- Job: keep sharp solder tails from piercing or shorting a lithium pouch cell that hangs under a circuit board.
- The tails are 0.4 × 0.64 mm, in two rows at x = ±11.4 mm from the car's middle, y = -10.9 to 6.9. They end 0.8 mm above this part, and closer as the cell swells.
- Above it: an adhesive foam pad, 18 × 26 mm, stuck to the board.
- Below it: the cell, 25 × 32 mm, which must come away freely.
- Around it: the battery tray, 25.5 × 32.3 mm inside at this height.
- Up to 0.6 mm of height can be spared.
- 3,000 a year, up to 45 °C.

The foam above can't stop a solder tail, so this sheet has to be hard, insulating and thin. Polycarbonate film, 0.5 mm thick, is tough enough to dent rather than crack under a point, and it fits the height allowed.

It covers the whole cell across its width: 25 mm, which reaches 0.9 mm past the outer faces of the tails. Lengthwise it is 31.8 mm. That leaves about 0.25 mm to the tray on each side and end, so the tray slides up past it without catching. The corners have a 1 mm radius, so none of them digs into the pouch.

The foam's adhesive holds it from above. Its lower face is bare, and the cell drops away when the tray is taken off. A flat shape like this is die-cut from film.

The model, in CadQuery:

```python
"""Cell shield."""

import cadquery as cq

CELL_L = 32
CELL_W = 25
PAD_R = 1
CELL_SHIELD = (CELL_W, CELL_L - 0.2, 0.5)  # a hard sheet between the cell and the sockets' tails


def pad(width, length, thick):
    return (
        cq.Workplane("XY")
        .box(width, length, thick, centered=(True, True, False))
        .edges("|Z")
        .fillet(PAD_R)
    )


result = pad(*CELL_SHIELD)
```
